A 3.6 kg lead battery, 151 mm wide, 98 deep and 95 high, hangs through the floor plate of an indoor robot, with its base 67 mm below the plate's underside; allow 3 g for bumps, or 106 N. The part that holds it fixes under the plate at six M5 screws from above, 64 mm before and behind the battery's middle, at its centre line and 55 mm to each side. It also carries a rearward range sensor on two M3 standoffs, 50 mm apart and 42 mm above the battery's base. A strap over the battery, held by the two screws on the centre line, keeps it down; once the strap is off, the battery is lifted out upward. One robot is built.

The battery must hang from the plate yet lift out upward, so the tray is a hat turned upside down: floor, front and rear walls, and two feet that lie under the plate. It is one laser-cut blank of 2 mm aluminium 5052-H32, folded and painted black.

The walls stand 102 mm apart and the end lips 155 mm, which leaves 2 mm round the battery. The end lips are only 16 mm high, enough to stop it sliding. Walls and lips stop short of the corners, so no fold runs into another and nothing needs welding.

At 106 N the floor sees about 106 x 104 / 8 = 1.4 N·m; on 145 mm of width that is 14 MPa.

Six 6.4 mm holes in the feet take M5 press nuts, since nobody can hold a spanner there. Two 4.2 mm holes in the rear wall take the sensor's standoffs.

The part in FreeCAD (millimetres):

```python
"""Battery tray."""

import math

import FreeCAD as App
import Part
from FreeCAD import Vector

RIGHT, BACK, UP = Vector(1, 0, 0), Vector(0, 1, 0), Vector(0, 0, 1)
SIDES = (1, -1)
DECK_Z = 157
CLINCH = {4: (5.4, 7.9, 2), 5: (6.4, 8.7, 2), 6: (8.7, 11, 4)}  # hole, body, height
BATTERY = (151, 98, 95)
BATTERY_Z = 90
TRAY_T = 2
TRAY_LIP = 16
TRAY_REACH = 64
RANGER_PITCH = 50
REAR_RANGER_Z = 132  # the middle one stands on the battery tray


def folded_section(normal, points, t):
    """Sheet along a line through the middle of its thickness, bent with an inside radius of one thickness."""
    ways = [(b - a).normalize() for a, b in zip(points, points[1:])]
    normals = [normal.cross(way) for way in ways]
    # all bends are square
    shifts = [normals[0], *[a + b for a, b in zip(normals, normals[1:])], normals[-1]]
    left, right = ([point + shift * (side * t / 2) for point, shift in zip(points, shifts)] for side in SIDES)
    turns = [a.cross(b).dot(normal) > 0 for a, b in zip(ways, ways[1:])]
    left_radii = [0, *[t if turn else 2 * t for turn in turns], 0]
    right_radii = [0, *[2 * t if turn else t for turn in turns], 0]

    outline = right + left[::-1]
    radii = right_radii + left_radii[::-1]
    corners = []
    for i, (point, r) in enumerate(zip(outline, radii)):
        u = (outline[i - 1] - point).normalize()
        v = (outline[(i + 1) % len(outline)] - point).normalize()
        middle = point + (u + v) * (r * (1 - math.sqrt(0.5)))
        corners.append((point + u * r, middle, point + v * r))

    edges = []
    for i, (first, middle, last) in enumerate(corners):
        edges.append(Part.LineSegment(corners[i - 1][2], first).toShape())
        if radii[i]:
            edges.append(Part.Arc(first, middle, last).toShape())
    return Part.Face(Part.Wire(edges))


def extrude_both(face, normal, amount):
    """The face extruded by the amount to each side of its plane."""
    return face.translated(normal * -amount).extrude(normal * (2 * amount))


def hat_points(wall, crown, front_foot, rear_foot):
    """The middle line of a hat section across the battery, whose feet lie on the two rows of screws."""
    toe = TRAY_REACH + 10
    return [
        Vector(0, y, z)
        for y, z in [(-toe, front_foot), (-wall, front_foot), (-wall, crown), (wall, crown), (wall, rear_foot), (toe, rear_foot)]
    ]


mid, wall, end = TRAY_T / 2, BATTERY[1] / 2 + TRAY_T * 1.5, BATTERY[0] / 2 + TRAY_T * 1.5
foot = DECK_Z - BATTERY_Z - mid

hat = extrude_both(folded_section(RIGHT, hat_points(wall, -mid, foot, foot), TRAY_T), RIGHT, BATTERY[0] / 2 - 3)
lip_points = [Vector(x, 0, z) for x, z in [(-end, TRAY_LIP), (-end, -mid), (end, -mid), (end, TRAY_LIP)]]
lips = extrude_both(folded_section(-BACK, lip_points, TRAY_T), -BACK, BATTERY[1] / 2 - 3)
tray = hat.fuse(lips).removeSplitter()

# clinch nuts in the feet, for the tray and strap screws
holes = [
    Part.makeCylinder(CLINCH[5][0] / 2, 2 * TRAY_T, Vector(x, side * TRAY_REACH, foot - TRAY_T), UP)
    for x in (-55, 0, 55)
    for side in SIDES
]
# standoffs of the ranger, in the rear wall
holes += [
    Part.makeCylinder(4.2 / 2, 2 * TRAY_T, Vector(side * RANGER_PITCH / 2, wall - TRAY_T, REAR_RANGER_Z - BATTERY_Z), BACK)
    for side in SIDES
]

result = tray.cut(holes)
Part.show(result)
```
